- Brings a hydraulic motor's torque into an axle gearbox, and carries the parking brake at its other end.
- Datum: the gearbox's joint face; the motor's side is negative.
- Driven wheel: 96 teeth, module 1.5, 20°, no shift, from -60 to -42. Centre distance 87 mm.
- Bearings 6004 (20 x 42 x 12), from -75 to -63 and from 48 to 60.
- Shaft seal for 20 mm, from 66 to 73.
- Brake hub: bore 20 mm, from 75 to 108, key 6 x 6 x 28.
- Motor end: Oldham coupling with an 8 mm slot, 8.5 mm deep. The shaft's end lies at -84.
- Torque 45 N m from the motor, 68 N m in an emergency stop; 935 rpm.
- Oil inside, weather at the brake end. 120 a year.

At 87 mm centres and module 1.5, the pinion has 20 teeth. It runs from -61 to -40, a little past the wheel at both sides, so the full 18 mm meshes despite end play.

The shaft is one piece of 16MnCr5, 196 mm long: turned, milled, hobbed, case-hardened, and ground where bearings, seal and brake sit. Hardening serves the teeth, the seal's track and the tang alike. The middle is 26 mm thick, just under the teeth's 26.25 mm root, so the hob passes and both bearings find a shoulder.

Beyond the second bearing the diameter drops from 20.012 to 19.96 mm. That bearing then slides over the long brake end and grips only on its seat.

The motor end is milled to a 7.92 mm tang, 0.08 mm loose in the coupling. That tang is the weakest place: 45 N m / (0.26 x 19.9 x 7.92² mm³) = about 140 MPa. At the brake's keyway, 3.5 mm deep, the brake's own 60 N m gives 68 MPa on the 16.5 mm that remain; the rest of an emergency stop's 68 N m is friction in the gears, which doesn't pass the key.

The part in CadQuery (millimetres):

```python
"""Input shaft."""

import math
import cadquery as cq


def polar(radius, angle):
    return radius * math.cos(math.radians(angle)), radius * math.sin(math.radians(angle))


LEAD_IN = 0.5


def contour(steps, lead=LEAD_IN):
    """The (radius, z) line of turned steps, with a lead-in on each edge that stands out."""
    line = []
    for k, (d, z0, z1) in enumerate(steps):
        free = [not 0 <= j < len(steps) or d - steps[j][0] > 2 * lead + 0.2 for j in (k - 1, k + 1)]
        line += [(d / 2 - lead, z0), (d / 2, z0 + lead)] if free[0] else [(d / 2, z0)]
        line += [(d / 2, z1 - lead), (d / 2 - lead, z1)] if free[1] else [(d / 2, z1)]
    return line


FIRST_M = 1.5
INPUT_TEETH = 20
BACKLASH = 0.08  # of the module, on each gear
INPUT_BEARING = (20, 42, 12)
SEAT_GRIP = 0.012
CASE_DEEP = 63
COVER_DEEP = 48
BRAKE_KEY = (6, 6, 28, 3.5)
BRAKE_KEY_Z = 92
TANG_W = 8
TANG_L = 8.5
TANG_PLAY = 0.08
COUPLING_D = 30
INPUT_SEAT = INPUT_BEARING[0] + SEAT_GRIP
INPUT_SHAFT = [
    (19.9, -84, -CASE_DEEP - INPUT_BEARING[2]),
    (INPUT_SEAT, -CASE_DEEP - INPUT_BEARING[2], -CASE_DEEP),
    (26, -CASE_DEEP, -61),
    (FIRST_M * (INPUT_TEETH + 2), -61, -40),
    (26, -40, COVER_DEEP),
    (INPUT_SEAT, COVER_DEEP, COVER_DEEP + INPUT_BEARING[2]),
    (19.96, COVER_DEEP + INPUT_BEARING[2], 112),
]


def turned(outside):
    """A solid turned piece along z."""
    points = [(0, outside[0][1]), *contour(outside), (0, outside[-1][2])]
    return cq.Workplane("XZ").polyline(points).close().revolve(360, (0, 0), (0, 1))


def key_seat(key, radius, z):
    """A keyway with round ends on the +x side of a shaft along z."""
    floor = cq.Plane(origin=(radius - key[3], 0, z), xDir=(0, 0, 1), normal=(1, 0, 0))
    return cq.Workplane(floor).slot2D(key[2], key[0]).extrude(key[1])


def toothed(plane, teeth, flank, root):
    """Draws a gear's outline from the (radius, half angle) of three points up a flank; below them it runs straight to the root."""
    (foot, wide), (middle, half), (tip, narrow) = flank
    gear = plane.moveTo(*polar(root, -wide))
    for k in range(teeth):
        mid = 360 * k / teeth
        if foot > root:
            gear = gear.lineTo(*polar(foot, mid - wide))
        gear = (
            gear.threePointArc(polar(middle, mid - half), polar(tip, mid - narrow))
            .threePointArc(polar(tip, mid), polar(tip, mid + narrow))
            .threePointArc(polar(middle, mid + half), polar(foot, mid + wide))
        )
        if foot > root:
            gear = gear.lineTo(*polar(root, mid + wide))
        gear = gear.threePointArc(polar(root, mid + 180 / teeth), polar(root, mid + 360 / teeth - wide))
    return gear.close()


def involute(angle):
    return math.tan(angle) - angle


def tooth_gaps(module, teeth, shift, z0, z1):
    """What a hob takes from the blank between z0 and z1 to leave 20 degree teeth."""
    pressure, pitch = math.radians(20), module * teeth / 2
    base, tip, root = pitch * math.cos(pressure), pitch + module * (1.1 + shift), pitch - module * (1.25 - shift)
    thick = module * (math.pi / 2 + 2 * shift * math.tan(pressure) - BACKLASH)
    foot = max(base, root)
    flank = [
        (r, math.degrees(thick / 2 / pitch + involute(pressure) - involute(math.acos(base / r))))
        for r in (foot, 0.55 * foot + 0.45 * tip, tip)
    ]
    blank = cq.Workplane("XY", origin=(0, 0, z0)).circle(tip + module)
    return toothed(blank, teeth, flank, root).extrude(z1 - z0)


def tang_cheeks(end, length):
    """What is cut away to leave a tang along x, from z = end upward."""
    y = (COUPLING_D + TANG_W - TANG_PLAY) / 2
    return (
        cq.Workplane("XY", origin=(0, 0, end))
        .pushPoints([(0, -y), (0, y)])
        .rect(COUPLING_D, COUPLING_D)
        .extrude(length)
    )


def make_input_shaft():
    return (
        turned(INPUT_SHAFT)
        .cut(tooth_gaps(FIRST_M, INPUT_TEETH, 0, *max(INPUT_SHAFT)[1:]))
        .cut(key_seat(BRAKE_KEY, INPUT_BEARING[0] / 2, BRAKE_KEY_Z))
        .cut(tang_cheeks(INPUT_SHAFT[0][1], TANG_L))
    )


result = make_input_shaft()
```
